A centrifuge's lid is held by a sliding catch that grips a barb hanging from the lid. Your part is the barb; we need 1,500 a year.

Depths run from the lid's top face along the barb's axis. A 2.5 mm spring pin carries you at 7.2 mm. The release button's sleeve, 6.2 mm inside, slides on you, and its spring stands on your top end at 4.5 mm. The catch's underside is at 19.5 mm; its nose must hook 2 mm under load and rest against you. On closing you enter a 10.6 mm well, push the catch aside and press down a sprung plunger, whose flat top must end at 23.8 mm. A rounded tip, 3.5 mm across and 2 mm high, stands on that top; the lid's swing brings you in up to 1 mm off centre.

A forced lid pulls with 75 N. Drips and ethanol get here.

Every surface is round, so this is a turned part with one cross hole. Stainless 303 machines well and needs no coating that the catch could wear through.

The stem is 6 mm, a sliding fit in the sleeve. The head is 10 mm, which gives the catch its 2 mm hook and clears the well by 0.3 mm all round. Its shoulder lies at 19.8 mm, 0.3 mm below the catch, so the catch can snap in freely.

The head is 4 mm high and ends at 23.8 mm, where it holds the plunger down. Its lower edge tapers by 0.5 mm over 1.2 mm to push the catch aside. A recess 6 mm across and 2.3 mm deep takes the plunger's tip, with 1.25 mm of side room for the lid's swing.

Above the pin hole 1.45 mm of stem remains. It shears on two planes, about 16 mm², so 75 N gives 5 MPa.

The model, in build123d:

```python
"""Barb."""

from build123d import *

COLLAR_D = 21
STEM_D, STEM_TOP, BARB_D, BARB_AT, BARB_H, BARB_LEAD = 6, 4.5, 10, 19.8, 4, (0.5, 1.2)
DIMPLE_D, DIMPLE_DEEP = 6, 2.3  # room for the plunger's tip
CROSS_D = 2.5
CROSS_AT = 7.2


def turned(*profile):
    """A solid of revolution about z, from (radius, height) corners."""
    with BuildPart() as body:
        with BuildSketch(Plane.XZ):
            Polygon(*profile, align=None)
        revolve()
    return body.part


def cross_drilled(body, d, depth):
    with BuildPart() as part:
        add(body)
        with Locations(Location((0, 0, -depth), (90, 0, 0))):
            Cylinder(d / 2, COLLAR_D, mode=Mode.SUBTRACT)
    return part.part


head, end, dimple = BARB_D / 2, -BARB_AT - BARB_H, DIMPLE_D / 2

result = cross_drilled(turned((0, -STEM_TOP), (STEM_D / 2, -STEM_TOP), (STEM_D / 2, -BARB_AT), (head, -BARB_AT), (head, end + BARB_LEAD[1]),
                            (head - BARB_LEAD[0], end), (dimple, end), (dimple, end + DIMPLE_DEEP), (0, end + DIMPLE_DEEP)), CROSS_D, CROSS_AT)
```
